- Job: covers the opening through which microwaves enter an oven's cavity, so that steam and fat stay out of the waveguide. The waves (2,450 MHz) must pass through it.
- Datum: centre of the opening, on the underside of the cavity's ceiling.
- Opening: 44 mm along x, 70 mm along y, in 0.8 mm steel.
- Fixing points: two 4 mm holes in the ceiling at x = -46 and +46, y = 0, for push rivets with a 3.9 mm shank and an 8 mm head. The rivets grip 1.8 mm in all.
- Environment: steam and fat splashes at about 100 C, and wiping with kitchen cleaner.
- Load: its own weight and a wiping hand.
- Quantity: 300,000 a year.

The cover has to be nearly invisible to microwaves and indifferent to fat and steam. Polypropylene absorbs very little at 2,450 MHz, takes no water and stands 100 C. The rivets grip 1.8 mm and the ceiling takes 0.8 mm of that, so the sheet is 1 mm thick.

A flat piece needs no mould; a steel-rule die cuts it from sheet. It measures 110 x 90 mm. That laps the opening by 10 mm at each side in y and by 33 mm in x, where the rivets are. The rivet slots keep 6.4 mm of plastic to the edge, so they don't tear out when someone scrubs the cover. Corners are rounded to 6 mm.

The slots, 4 mm wide and 5.2 mm long in x, let the cover stay flat when hot. From 20 to 100 C the polypropylene grows by about 0.00015 x 80 x 92 = 1.1 mm between the rivets and the steel by 0.1 mm, so the slots must give 1 mm. Round 4 mm holes give way by only 0.2 mm; the other 0.8 mm bows the sheet about 5 mm off the ceiling, which lets steam and fat into the waveguide. Each slot gives (5.2 - 3.9) / 2 = 0.65 mm, which makes 1.3 mm for the two, and both stay under the 8 mm heads.

CAD program (FreeCAD, mm):

```python
"""Waveguide cover. Its upper face, at z = 1, lies on the underside of the ceiling."""

import FreeCAD as App
import Part
from FreeCAD import Vector

GUIDE_COVER_T = 1
RIVETS = [(-46, 0), (46, 0)]
RIVET_SLOT = (5.2, 4)  # length in x and width: room for the plastic to grow more than the steel ceiling
FEED = (44, 70, 6)  # the waveguide's opening into the cavity, over half a wavelength across the guide


def rivet_slot(x, y):
    length, width = RIVET_SLOT
    r = width / 2
    s = length / 2 - r
    wire = Part.Wire([
        Part.LineSegment(Vector(x - s, y - r, 0), Vector(x + s, y - r, 0)).toShape(),
        Part.Arc(Vector(x + s, y - r, 0), Vector(x + s + r, y, 0), Vector(x + s, y + r, 0)).toShape(),
        Part.LineSegment(Vector(x + s, y + r, 0), Vector(x - s, y + r, 0)).toShape(),
        Part.Arc(Vector(x - s, y + r, 0), Vector(x - s - r, y, 0), Vector(x - s, y - r, 0)).toShape(),
    ])
    return Part.Face(wire).extrude(Vector(0, 0, GUIDE_COVER_T))


width = FEED[1] + 20
cover = Part.makeBox(110, width, GUIDE_COVER_T, Vector(-55, -width / 2, 0))
corners = [e for e in cover.Edges if e.BoundBox.ZLength > GUIDE_COVER_T / 2]
cover = cover.makeFillet(6, corners)
cover = cover.cut([rivet_slot(x, y) for x, y in RIVETS])

result = cover
Part.show(result)
```
